This is the lid over the battery and electronics of an outdoor tracked vehicle, and also its loading deck.

- Datum: the centre of the hatch rim's top face. The rim is 603 x 393 mm outside, with a 30 mm wide land, and stands 10 mm above the hull.
- A foam seal lies on the land. Spacer rings hold the lid 2 mm above it.
- M5 fixing points in the rim: (0, ±182), (±194, ±182) and (±289, ±126) mm.
- Two steel ribs, 30 mm wide and 320 mm long, will be spot welded underneath, across the vehicle at x = ±97 mm.
- Payload: 80 kg, 785 N, centred.
- Rain and splashes from all sides must not reach the seal directly.
- The hull's top is 430 mm wide.
- Volume: 200 a year.

Rain protection decides the shape: a flat lid with a skirt folded down all round. The skirt is 10 mm high. After 1.9 mm of sheet and the 2 mm gap it reaches 6.1 mm below the rim's top face, so all round, corners included, splashes meet steel before foam, and 3.9 mm stay free above the hull.

At 610 x 400 mm outside, the skirt clears the rim by 1.6 mm on each side. That takes up the errors of a welded rim.

The lid is laser cut from 1.9 mm mild steel, which takes spot welds for the ribs. The ribs stiffen it across the 333 mm opening. They end 6.5 mm short of the land on each side, where the sheet alone carries the load. The four corners are notched 3.9 mm, so the skirts fold on a press brake without a drawing die. Left open, the corners would miss the splash requirement: between the ends of the skirts each has a slot 2.8 mm wide, through which a splash from the diagonal reaches the foam. So all four are welded shut after folding, over the skirt's full 10 mm, and ground flush, to the 3.9 mm outside radius of the bends. The slot is wider than the sheet is thick, so a copper bar is held behind it during welding; it also keeps the weld clear of the rim. Water still runs out under the skirt.

Ten 5.5 mm holes give the M5 screws 0.5 mm of play.

The model, in FreeCAD:

```python
"""Deck cover. Z = 0 is its top face, 3.9 mm above the rim's top face."""

import FreeCAD as App
import Part
from FreeCAD import Vector


def grid(dx, dy):
    """The four corners of a rectangle about the origin."""
    return [(i * dx / 2, j * dy / 2) for i in (-1, 1) for j in (-1, 1)]


skin_t = 1.9
bend_r = 2
clear = {3: 3.4, 4: 4.5, 5: 5.5, 6: 6.6, 8: 9, 10: 10.5}
cover_l = 610
cover_w = 400
skirt_h = 10
deck_screws = [(x, y) for x in (-194, 0, 194) for y in (-182, 182)] + grid(578, 252)


def rounded_block(length, width, top, r):
    """A block from the skirt's lower edge up to top, rounded on all edges but the lowest."""
    block = Part.makeBox(length, width, top + skirt_h, Vector(-length / 2, -width / 2, -skirt_h))
    edges = [e for e in block.Edges if e.CenterOfMass.z > -skirt_h + 0.01]
    return block.makeFillet(r, edges)


corner = bend_r + skin_t
outside = rounded_block(cover_l, cover_w, 0, corner)
inside = rounded_block(cover_l - 2 * skin_t, cover_w - 2 * skin_t, -skin_t, bend_r)
cover = outside.cut(inside)

holes = [
    Part.makeCylinder(clear[5] / 2, skirt_h + 2, Vector(x, y, -skirt_h - 1))
    for x, y in deck_screws
]
cover = cover.cut(Part.makeCompound(holes))

result = cover
Part.show(result)
```
